Two belt drives in a robot are tensioned by sliding their motor plates. Each plate has two of these adjusters, so 2,400 are needed a year.
- The plate is 6 mm steel on a flat casting boss. Its window is 14.3 mm wide along the belt and 17.3 mm long across it. With the plate in mid-travel, the window's middle lies 1.25 mm from the screw's axis, across the belt and toward the motor.
- An M6 screw goes through adjuster and window into the boss. Its axis is the datum.
- The adjuster must shift the plate by at least 2 mm each way, and tightening the screw must then lock both.
- Belt pull on one adjuster: up to 600 N.
- Nothing else stands within 20 mm of the axis, and a spanner reaches it from above.
- Dry hall; set once, and again when a belt is changed.

A round hub with its screw hole off centre does the whole job: turn it, and the plate moves. The hole lies 2.5 mm from the middle, so the plate can go 2.5 mm each way. At 600 N that asks 600 × 0.0025 = 1.5 N m on the spanner, with friction on top.

It is turned from 19 mm hexagon bar of free-cutting steel, so the spanner flats come with the stock; then it is drilled off centre and zinc plated. The hub is 14 mm across, 0.3 mm less than the window. The 6.6 mm hole leaves 7 − 2.5 − 3.3 = 1.2 mm of wall at its thinnest.

The hub is 5.5 mm long in a 6 mm plate. It never reaches the boss, so the screw presses the 5 mm head onto the plate and clamps it.

The model, in build123d:

```python
"""Belt eccentric. Turns about its screw to tension a belt; a pair shares a pull of up to 1200 N.

The origin is on the hub's axis, at the underside of the head; the screw's axis is at y = 2.5.
"""

import math
from build123d import *

CLEAR = {3: 3.4, 4: 4.5, 5: 5.5, 6: 6.6, 8: 9, 10: 11}
CENTRE = [(0, 0)]


def ring(circle, count, first=0, x=0):
    """Places on a bolt circle."""
    turns = [math.radians(first + 360 * k / count) for k in range(count)]
    return [(x + circle / 2 * math.cos(t), circle / 2 * math.sin(t)) for t in turns]


ECCENTRIC_D = 14
ECCENTRIC_THROW = 2.5
ECCENTRIC_LOW = -5.5
ECCENTRIC_FLATS = 19
ECCENTRIC_HEAD = 5
CUT = Mode.SUBTRACT
STANDING = (Align.CENTER, Align.CENTER, Align.MIN)
FLIP = Rot(0, 180, 0)


def places(spots, z, down=False, on=Location()):
    """A place at each spot on the height z; its own z axis leaves the face."""
    return [on * Pos(x, y, z) * (FLIP if down else Location()) for x, y in spots]


def polygon(points, plane=Plane.XY, radius=0):
    with BuildSketch(plane) as sketch:
        Polygon(*points, align=None)
        if radius:
            fillet(sketch.vertices(), radius)
    return sketch.sketch


def slab(sketch, z0, z1, mode=Mode.ADD):
    extrude(Pos(0, 0, z0) * sketch, z1 - z0, dir=(0, 0, 1), mode=mode)


def boss(d, z0, z1, spots=CENTRE, mode=Mode.ADD):
    with Locations(*places(spots, min(z0, z1))):
        Cylinder(d / 2, abs(z1 - z0), align=STANDING, mode=mode)


def bore(d, z0, z1, spots=CENTRE):
    boss(d, z0, z1, spots, CUT)


def hexagon(flats, z0, z1, mode=Mode.ADD):
    slab(polygon(ring(flats / math.cos(math.pi / 6), 6)), z0, z1, mode)


with BuildPart() as eccentric:
    hexagon(ECCENTRIC_FLATS, 0, ECCENTRIC_HEAD)
    boss(ECCENTRIC_D, ECCENTRIC_LOW, 0)
    chamfer(eccentric.edges().sort_by(Axis.Z)[0], 0.3)
    bore(CLEAR[6], ECCENTRIC_LOW, ECCENTRIC_HEAD, [(0, ECCENTRIC_THROW)])

result = eccentric.part
```
